The front wheel of a rubber track slides fore and aft to tension the belt. Its axle doesn't turn. Two screws, one at each end, push the axle forward against the belt. 600 a year.

All distances are from the wheel's middle, alike on both sides.

- Wheel bearings: 20 mm bore, centred at 23 mm.
- Sliding collars and washers fill the axle out to 48.6 mm. The stack must not come apart.
- Screws: M12, horizontal, square to the axle, at 62 mm. They thread through the axle, and each is locked by a nut 18 mm across flats on the front.
- The side frames leave 90 mm free.

The belt pulls back with 4,700 N at peak, half to each screw. Mud and water get everywhere, and the screws are reset as the belt stretches.

The bearings fix the diameter at 20 mm, so bending is checked first. Each screw takes 2,350 N, 39 mm outside the bearing's centre: 92,000 N mm / 785 mm³ = 117 MPa. C45 carries that, and its threads stand repeated setting better than mild steel.

- Length is 150 mm, which leaves 13 mm beyond each screw's axis.
- Both ends have two flats, 17 mm apart and 23.5 mm long. The lock nut seats squarely on the front one, to either side of the hole, and the M12 thread keeps at least 16 mm of engagement.
- Just outside the washers, at 48.6 mm, a groove 1.3 mm wide takes a circlip that holds the stack. Bending there is only 47 MPa.

Only one end has a centre hole, so it is turned and grooved with the bar in a chuck and that end on the tailstock's centre, then parted off. The flats are milled, and the two cross holes are drilled and tapped square to them. Zinc plating resists the wet.

The part in build123d (millimetres):

```python
"""Idler axle. The tension screws run through its ends, and their lock nuts seat on the flats."""

import math
from build123d import *

CIRCLIPS = {12: (11.5, 1.1, 1.8, 3.3), 20: (19, 1.3, 2.6, 4), 35: (33, 1.6, 3.9, 5.6)}  # DIN 471: groove, its width, ring, lugs
WASHER_T = 3
WHEEL_HUB_L = 60
AXLE_D = 20
AXLE_FLATS = 17
FORK_PLAY = 0.3
SHIELD_L = 7
SHIELD_U = WHEEL_HUB_L / 2 + SHIELD_L
FRONT_ARM = 8  # thickness of the slotted arm in which each collar slides
SLIDE_L = FRONT_ARM + 2 * FORK_PLAY
PUSH_U = 62


def tan(degrees):
    return math.tan(math.radians(degrees))


def drills(plane, spots, d, depth):
    """Round holes through what lies within depth of the plane."""
    with BuildPart() as holes:
        with BuildSketch(plane):
            with Locations(*spots):
                Circle(d / 2)
        extrude(amount=depth, both=True)
    return holes.part


def turned(profile):
    """A solid about z from its half section of (radius, z)."""
    with BuildPart() as solid:
        with BuildSketch(Plane.XZ):
            Polygon(*profile, align=None)
        revolve(axis=Axis.Z)
    return solid.part


def both_ends(half):
    """A turned solid that is alike on both sides of z = 0."""
    return turned([*[(r, -z) for r, z in half[::-1]], *half])


AXLE_FIT = AXLE_D - 0.01  # g6: the inner rings stand still and slide on
IDLER_AXLE_L, IDLER_AXLE_FLAT, IDLER_CENTRE = 2 * (PUSH_U + 13), 23.5, 4
IDLER_CLIP_U = SHIELD_U + SLIDE_L + WASHER_T


def beyond_flats(flats, z, length):
    """What two flats, facing x, take off a round piece from z on."""
    with BuildPart() as waste:
        with BuildSketch(Plane.XY.offset(z)):
            with GridLocations(2 * flats, 0, 2, 1):
                Rectangle(flats, 2 * flats)
        extrude(amount=length)
    return waste.part


def circlip_groove(shaft, r, z):
    """The points of a half section where a groove begins at z, in a shaft of radius r."""
    groove, width, *_ = CIRCLIPS[shaft]
    return [(r, z), (groove / 2, z), (groove / 2, z + width), (r, z + width)]


half, r, centre = IDLER_AXLE_L / 2, AXLE_FIT / 2, IDLER_CENTRE / 2
with BuildPart() as axle:
    add(both_ends([*circlip_groove(AXLE_D, r, IDLER_CLIP_U), (r, half - 1), (r - 1, half), (0, half)]))
    add(turned([(0, half - centre / tan(30)), (centre, half), (0, half)]), mode=Mode.SUBTRACT)
    for k in (-1, 1):
        add(beyond_flats(AXLE_FLATS, k * half, -k * IDLER_AXLE_FLAT), mode=Mode.SUBTRACT)
    add(drills(Plane.YZ, [(0, -PUSH_U), (0, PUSH_U)], 12, AXLE_D), mode=Mode.SUBTRACT)

result = axle.part
```
